This piece closes the motor of a robot joint and locates its shaft. Heights are from the aluminium housing's face on which it lies.

It centres in a Ø60 bore, and three M3 standoffs at radius 36.7, at 60, 180 and 300°, clamp it. In that bore the motor's windings reach up to −2.0. A 6804 bearing (20 × 32 × 7) sits from −0.5 to 6.5 and must be held both ways against about 150 N; the joint gets warm. A Ø5.95 brake pin, 6.5 long, slides parallel to the shaft at radius 21 and 86°. A spring pushes it up from a floor at 3.0, and a toothed wheel, its underside at 10.3, pushes it sideways with about 40 N.

Five supply wires pass at 0°, radius 37.5, in a way 12 wide. Three motor leads pass at 246°, from radius 27.3 outward, in a way 5.5 wide. The room round it is Ø80. We build 4,000 a year.

Bearing and pilot must share one centre, so the piece is turned, then milled for pin and wires. 6061 expands like the housing, and so stays centred when warm.

The bearing's outer ring lies between a 1 mm lip below and a snap ring above, which holds it both ways even if the warm aluminium loosens its grip. The pilot reaches 1.5 mm into the housing's bore, and stops 0.5 mm short of the windings.

The plate is 3 mm thick and Ø79.4. Only the hub rises, to 9.7 mm, which leaves 0.6 mm under the toothed wheel. The pin's guide is a boss of 5 mm radius blended into that hub, so the sideways push goes straight into the bearing seat. The guide is 6.7 mm deep, and a Ø1.5 vent under it lets air out as the pin moves.

Both wire ways are slots open to the rim, so leads can be laid in from the side.

CAD program (CadQuery, mm):

```python
"""End shield 2."""

import math
import cadquery as cq

CLEARANCE = {2: 2.4, 2.5: 2.9, 3: 3.4, 4: 4.5, 6: 6.6}
SEAM_GAP = 1.2
SPIGOT_PLAY = 0.02
LEAD_IN = 0.4
BRIM_T = 2
RACE_STEP = 0.5
WINDING = 3
PILOT = 1.5
SHIELD_T = 3
SHIELD_LIP = 1
SNAP_GROOVE = (0.5, 1.05)
SPACER_T = 1.5
CLUTCH_SPRING_L = 1.5
FRICTION_T = 0.8
PIN_D = 6
PIN_L = 6.5
PIN_CLEAR = 0.4
PIN_BOSS_R = 5
BOSS_BLEND = 6.5
VENT_D = 1.5
LEAD_WAY = 5.5
POST_ANGLES = (60, 180, 300)  # standoffs and cap screws, from the side port
BRAKE_ANGLE = 86
LEAD_ANGLE = 246


class JointSize:
    """One of the three joint modules. Z runs along the joint's axis toward the cap, X along the side port."""

    def __init__(s, r, seam, post_r, m, spline_w, race_w, bulkhead, stator_r, stack, bearing_r, bearing_w, wire_way):
        s.post_r = post_r
        s.m = m
        s.stator_r = stator_r
        s.bearing_r = bearing_r
        s.wire_way = wire_way
        s.z_face = -seam + SEAM_GAP  # the housing's end
        s.z_spline = s.z_face + bearing_w
        s.z_race = s.z_spline + spline_w
        s.z_brim = s.z_race + RACE_STEP + race_w
        s.z_shoulder = s.z_brim + BRIM_T
        s.z_floor = s.z_shoulder + bulkhead
        s.z_stator = s.z_floor + WINDING + 1
        s.z_shield = s.z_stator + stack + WINDING + 2
        s.z_rear = s.z_shield - PILOT + SHIELD_LIP
        s.z_spacer = s.z_rear + bearing_w
        s.z_star = s.z_spacer + SPACER_T + CLUTCH_SPRING_L + FRICTION_T
        s.z_pin = s.z_star - PIN_CLEAR  # the brake pin's top, when it is held down
        s.z_hub = s.z_pin - 0.2
        s.z_guide = s.z_pin - PIN_L - PIN_CLEAR  # the floor of its bore
        s.disc_r = r - 3.8  # end shield, board and heat-sink plate
        s.hub_r = bearing_r + 2
        s.star_r = bearing_r + PIN_BOSS_R  # the teeth reach to the brake pin's axis
        s.lead_r = stator_r - 2.7
        s.wire_r = r - 6  # where the wires rise past end shield and board


SIZE_2 = JointSize(r=43.5, seam=54, post_r=36.7, m=3, spline_w=6.5, race_w=17, bulkhead=6.5,
                   stator_r=30, stack=22, bearing_r=16, bearing_w=7, wire_way=12)


def polar(r, angle):
    return (r * math.cos(math.radians(angle)), r * math.sin(math.radians(angle)))


def circle_of(r, angles):
    return [polar(r, a) for a in angles]


def end_shield_section(s, hub_r):
    pilot, seat, top = s.stator_r - SPIGOT_PLAY, s.bearing_r - 0.005, s.z_hub - s.z_shield
    lip, floor, mouth, groove = s.bearing_r - 1.2, s.z_rear - s.z_shield, s.bearing_r + 0.05, s.z_spacer - s.z_shield + SNAP_GROOVE[1] / 2
    return [(lip, -PILOT), (pilot - LEAD_IN, -PILOT), (pilot, -PILOT + LEAD_IN), (pilot, 0),
            (s.disc_r, 0), (s.disc_r, SHIELD_T), (hub_r, SHIELD_T), (hub_r, top),
            (mouth + LEAD_IN, top), (mouth, top - LEAD_IN), (mouth, groove), (seat, groove - 0.2), (seat, floor), (lip, floor)]


def hub_wall(s, inner, high):
    """The end shield's hub, with the boss that guides the brake pin."""
    blend_r = s.hub_r + BOSS_BLEND  # where the blends have their centres
    reach = PIN_BOSS_R + BOSS_BLEND
    turn = math.degrees(math.acos((s.star_r**2 + blend_r**2 - reach**2) / (2 * s.star_r * blend_r)))
    boss = polar(s.star_r, BRAKE_ANGLE)
    hub_ends = circle_of(s.hub_r, (BRAKE_ANGLE - turn, BRAKE_ANGLE + turn))
    boss_ends = [
        tuple(b + (c - b) * PIN_BOSS_R / reach for b, c in zip(boss, centre))
        for centre in circle_of(blend_r, (BRAKE_ANGLE - turn, BRAKE_ANGLE + turn))
    ]
    return (
        cq.Workplane("XY", origin=(0, 0, SHIELD_T))
        .circle(inner)
        .moveTo(*hub_ends[1])
        .threePointArc(polar(s.hub_r, BRAKE_ANGLE + 180), hub_ends[0])
        .tangentArcPoint(boss_ends[0], relative=False)
        .tangentArcPoint(boss_ends[1], relative=False)
        .tangentArcPoint(hub_ends[1], relative=False)
        .close()
        .extrude(high)
    )


def shield_ways(s):
    """Angle, start and width of the open slots for the supply's wires and the motor's leads."""
    return [(0, s.wire_r, s.wire_way), (LEAD_ANGLE, s.lead_r + 1, LEAD_WAY)]


s = SIZE_2

top = s.z_hub - s.z_shield
guide = [polar(s.star_r, BRAKE_ANGLE)]

# it holds the rear bearing between a lip and a snap ring
shield = (
    cq.Workplane("XZ")
    .polyline(end_shield_section(s, s.bearing_r + 1))
    .close()
    .revolve(360, (0, 0, 0), (0, 1, 0))
    .union(hub_wall(s, s.bearing_r + 0.8, top - SHIELD_T))
)
snap_groove = (
    cq.Workplane("XY", origin=(0, 0, s.z_spacer - s.z_shield))
    .circle(s.bearing_r + SNAP_GROOVE[0])
    .extrude(SNAP_GROOVE[1])
)
shield = (
    shield.cut(snap_groove)
    .copyWorkplane(cq.Workplane("XY", origin=(0, 0, top)))
    .pushPoints(guide)
    .cskHole(PIN_D, PIN_D + 0.6, 90, depth=s.z_hub - s.z_guide)
    .pushPoints(guide)
    .hole(VENT_D)
    .pushPoints(circle_of(s.post_r, POST_ANGLES))
    .hole(CLEARANCE[s.m])
)
for angle, start, wide in shield_ways(s):
    slot = (
        cq.Workplane("XY")
        .pushPoints([polar(start + 10, angle)])
        .slot2D(20 + wide, wide, angle)
        .extrude(SHIELD_T, both=True)
    )
    shield = shield.cut(slot)

result = shield
```
